- The running surface of a caster wheel on patio slabs and tiles.
- Measured from the wheel's axis and middle plane.
- Floor: 31.75 mm below the axis.
- Core: a rigid plastic barrel 34 mm across between two flanges of 38.5 mm. The flanges' inner faces are 15 mm apart at the barrel and 12 mm at their edges; the outer faces are 21 mm apart. The core can be formed after the tread.
- Fork legs: 13 mm to each side; the wheel can shift 0.5 mm sideways.
- Load: 350 N. The wheel also twists on the spot as the caster swings round, and this must take little force.
- It should not clatter on tiles.
- Rain, sun and grit.
- Moulds open one way, with no slides.
- Needed: 300,000 a year.

Quiet rolling calls for rubber, but a soft tread flattens and scrubs when the wheel twists. I choose natural rubber at 95 Shore A and accept some noise. I estimate that it flattens about 0.8 mm at 350 N, to be tested.

The running face is crowned by 0.8 mm, so contact starts in the middle and the patch stays short across the wheel. The sides taper from 21 mm at the core towards 17 mm at the shoulders, which are rounded to 1.5 mm. Even with the wheel shifted sideways, 2 mm remains to the leg.

The foot fills the space between the flanges and is wider at the barrel than at their edges, so it can't pull out. The grooves beside it are open towards the sides, so they draw along the axis. A weighed charge is pressed and cured in a two-plate mould parted on the middle plane, without a gate.

The model, in CadQuery:

```python
"""Tread. Tapered sides, round shoulders, a crowned running face, and a dovetail foot that the core fills round."""

import math
import cadquery as cq

WHEEL_D = 63.5
CORE_D, RECESS_D = 38.5, 26
SHOULDER_R, TREAD_CROWN = 1.5, 0.8
WHEEL_W, TREAD_W, SIDE_SLOPE = 21, 17, 0.1  # at the core and at the shoulders
RIM_T, FLANGE_T = 4, 3
DOVETAIL, LIP_R = 1.5, 0.6  # the rim's flanges close in on the tread's foot, with rounded lips

side, barrel = WHEEL_W / 2, RECESS_D / 2 + RIM_T
foot = side - FLANGE_T
neck = foot - DOVETAIL
shoulder = WHEEL_D / 2 - TREAD_CROWN

# the sides are arcs that leave the core at SIDE_SLOPE; this is a point halfway along
run, drop = shoulder - CORE_D / 2, (WHEEL_W - TREAD_W) / 2
bulge = math.tan((math.atan2(drop, run) - math.atan(SIDE_SLOPE)) / 2) / 2
mid_x = (CORE_D / 2 + shoulder) / 2 + bulge * drop
mid_z = (WHEEL_W + TREAD_W) / 4 + bulge * run

section = (
    cq.Sketch()
    .segment((barrel, -foot), (barrel, foot))
    .segment((CORE_D / 2, neck))
    .segment((CORE_D / 2, side))
    .arc((mid_x, mid_z), (shoulder, TREAD_W / 2))
    .arc((WHEEL_D / 2, 0), (shoulder, -TREAD_W / 2))
    .arc((mid_x, -mid_z), (CORE_D / 2, -side))
    .segment((CORE_D / 2, -neck))
    .close()
    .assemble()
    .vertices(">X")
    .fillet(SHOULDER_R)
    .reset()
    .vertices(cq.selectors.BoxSelector((barrel - 1, -foot - 1, -1), (CORE_D / 2 + 1, foot + 1, 1)))
    .fillet(LIP_R)
    .reset()
)

result = cq.Workplane("XZ").placeSketch(section).revolve(360, (0, 0, 0), (0, 1, 0))
```
